Your part is the upper clamping plate of an air cylinder, which also acts as its travel stop. The cylinder's axis is the datum.

The plate lies on the cylinder head's 158 mm flange. A gland boss, 45 mm in diameter and 20 mm high, rises from the flange through the plate. Four M10 tie rods on a 124 mm square clamp it down with nuts on top.

An M12 stop rod moves up and down parallel to the axis, 138 mm to one side. At the top of the stroke its rubber buffer, 44 mm in diameter, strikes the plate from below with up to 3.7 kN.

A folded guard covers the rod. It is 60 mm wide inside. Its back rests against the plate 173 mm from the axis, with one M5 screw on the centreline, and its sides reach in to 112 mm. Indoor use, 300 a year.

The stop's blow lands well outside the tie rods, so the plate is a square with an ear. I cut it by laser from 15 mm S355, then drill, tap and paint it.

The square is 160 mm, with 11 mm holes for the tie rods and a 45.4 mm hole that centres it on the gland. The ear carries a 14 mm hole for the stop rod and gives the buffer a flat seat.

Bending is greatest at the nearer tie rods: 3.7 kN × 76 mm / 5,200 mm³ = 54 MPa. The ear is 59 mm wide to slip inside the guard. Inward of the guard's sides it widens through 15 mm radii into the square, so the neck stays at about the same stress.

The guard's M5 thread goes into the ear's end, in the middle of the 15 mm thickness and 10 mm deep.

CAD program (CadQuery, mm):

```python
"""Top plate."""

from math import radians, tan
import cadquery as cq

PLATE_W = 160
PLATE_T = 15
GLAND_D = 45
TIE_PITCH = 124
STOP_ROD_Y = 138
EAR_W = 59
EAR_Y = 173
EAR_ROOT = 26

half, ear = PLATE_W / 2, EAR_W / 2

plate = (
    cq.Workplane("XY")
    .box(PLATE_W, PLATE_W, PLATE_T, centered=(True, True, False))
    .edges("|Z")
    .fillet(12)
)

# Ear, widening at its root
side = [(ear + EAR_ROOT, half), (ear, half + EAR_ROOT), (ear, EAR_Y)]
lug = (
    cq.Workplane("XY")
    .polyline(side + [(-x, y) for x, y in reversed(side)])
    .close()
    .extrude(PLATE_T)
    .edges("|Z and >Y")
    .fillet(3)
)
root = cq.selectors.BoxSelector(
    (-ear - EAR_ROOT - 1, half - 1, -1),
    (ear + EAR_ROOT + 1, half + EAR_ROOT + 1, PLATE_T + 1),
)
plate = plate.union(lug).edges("|Z").edges(root).fillet(15)

# Tie rods, gland and stop rod
plate = (
    plate.faces(">Z")
    .workplane(origin=(0, 0, 0))
    .rarray(TIE_PITCH, TIE_PITCH, 2, 2)
    .hole(11)
    .pushPoints([(0, 0)])
    .hole(GLAND_D + 0.4)
    .pushPoints([(0, STOP_ROD_Y)])
    .hole(14)
)

# Blind M5 hole for the end plate
thread_r, core_r = 5 / 2, 4.2 / 2
thread, depth = 10, 12
end_plate_hole = (
    cq.Workplane("XY", origin=(0, EAR_Y, PLATE_T / 2))
    .polyline([
        (0, 0),
        (thread_r, 0),
        (thread_r, -thread),
        (core_r, -thread),
        (core_r, -depth),
        (0, -depth - core_r * tan(radians(31))),
    ])
    .close()
    .revolve(360, (0, 0, 0), (0, 1, 0))
)

result = plate.cut(end_plate_hole)
```
